A child presses this button on a toy robot's chest to work a small switch on the board behind. Depths are measured from the panel's front face.

Requirements:
- Pass through a round hole 7.1 mm across, in a panel 1.4 mm thick, and never come out forward.
- Work a switch whose 3.5 mm actuator ends 7.0 mm deep, on the hole's axis. The switch moves 0.3 mm, needs 1.6 N and springs back by itself.
- Leave the switch untouched at rest, allowing for moulding scatter.
- Stay above the panel when fully pressed, with no sharp edge.
- Behind the panel, keep within 5 mm of the axis.
- Go in from behind before the board is fitted.
- 100,000 a year, used indoors.

The depths settle most of this part. A central stem ends 6.7 mm behind the panel face, 0.3 mm short of the switch, so scatter cannot hold the switch down. Full travel is then 0.6 mm. The crown stands 1.7 mm proud at rest and still 1.1 mm when pressed.

A flange 8.6 mm across and 1.2 mm thick cannot pass the 7.1 mm hole. It rests 0.05 mm behind the panel. The cap is 6.8 mm across, which leaves 0.15 mm all round, and its rim is rounded to 1.6 mm.

Injection-moulded ABS suits a small key. A solid plug would be nearly 7 mm thick and would sink on its face, so an annular core leaves a cap with side walls of about 1.1 mm round a stem that tapers from 2.5 to 2.2 mm. No return spring is needed, since the switch has its own.

The model, in build123d:

```python
"""Button. Z runs forward along its axis, and the panel's front face lies at Z = CHEST (29.5), not at 0."""

import math
from build123d import *

CHEST = 29.5
BUTTON_D = 6.8
BRIM = 1.2
CHEST_BOARD_FACE = 17.5
SWITCH_HEIGHT = 5
KEY_PLAY = 0.3
ADD = Mode.ADD


def sin(degrees):
    return math.sin(math.radians(degrees))


def cos(degrees):
    return math.cos(math.radians(degrees))


def sketch(points, inset=0, z=0):
    """A face through corners (x, y) or (x, y, radius), drawn in by inset."""
    corners = [Vector(p[0], p[1], z) for p in points]
    turn = math.copysign(1, sum(a.cross(b).Z for a, b in zip(corners, corners[1:] + corners[:1])))
    runs, edges = [], []
    for point, before, at, after in zip(points, corners[-1:] + corners, corners, corners[1:] + corners[:1]):
        a, b = (at - before).normalized(), (after - at).normalized()
        at += Vector(-a.Y - b.Y, a.X + b.X) * (turn * inset / (1 + a.dot(b)))
        if len(point) == 2:
            runs.append([at])
            continue
        r, half = max(point[2] - inset * turn * math.copysign(1, a.cross(b).Z), 0.2), math.acos(a.dot(b)) / 2
        runs.append([at - a * r * math.tan(half), at + (b - a).normalized() * r * (1 / math.cos(half) - 1), at + b * r * math.tan(half)])
    for run, following in zip(runs, runs[1:] + runs[:1]):
        if len(run) > 1:
            edges.append(Edge.make_three_point_arc(*run))
        if (run[-1] - following[0]).length > 1e-4:
            edges.append(Edge.make_line(run[-1], following[0]))
    return Face(Wire(edges))


def turned(profile, at=(0, 0), along=(0, 0, 1), arc=None, zero=None, mode=ADD):
    """A profile of (radius, distance) revolved about an axis; arc: only between two angles, counted from zero toward +Z."""
    along, up = Vector(along), Vector(0, 0, 1)
    if arc:
        start, about, angle = Vector(zero) * cos(arc[0]) + up * sin(arc[0]), Vector(zero).cross(up), arc[1] - arc[0]
    else:
        start, about, angle = Vector(1, 0, 0) if along.Z else -up, along, 360
        start = (start - along * start.dot(along)).normalized()
    return revolve(Plane(Vector(at), x_dir=start, z_dir=start.cross(along)) * sketch(profile), Axis(Vector(at), about), angle, mode=mode)


r, brim, foot = BUTTON_D / 2, CHEST - 1.45, CHEST_BOARD_FACE + SWITCH_HEIGHT + KEY_PLAY
with BuildPart() as button:
    turned([(0, foot), (1.1, foot), (1.25, CHEST), (r - 1.2, CHEST), (r - 1.1, brim - BRIM), (r + 0.9, brim - BRIM), (r + 0.9, brim), (r, brim), (r - 0.05, CHEST + 1.4, 1.6), (0, CHEST + 1.7)])

result = button.part
```
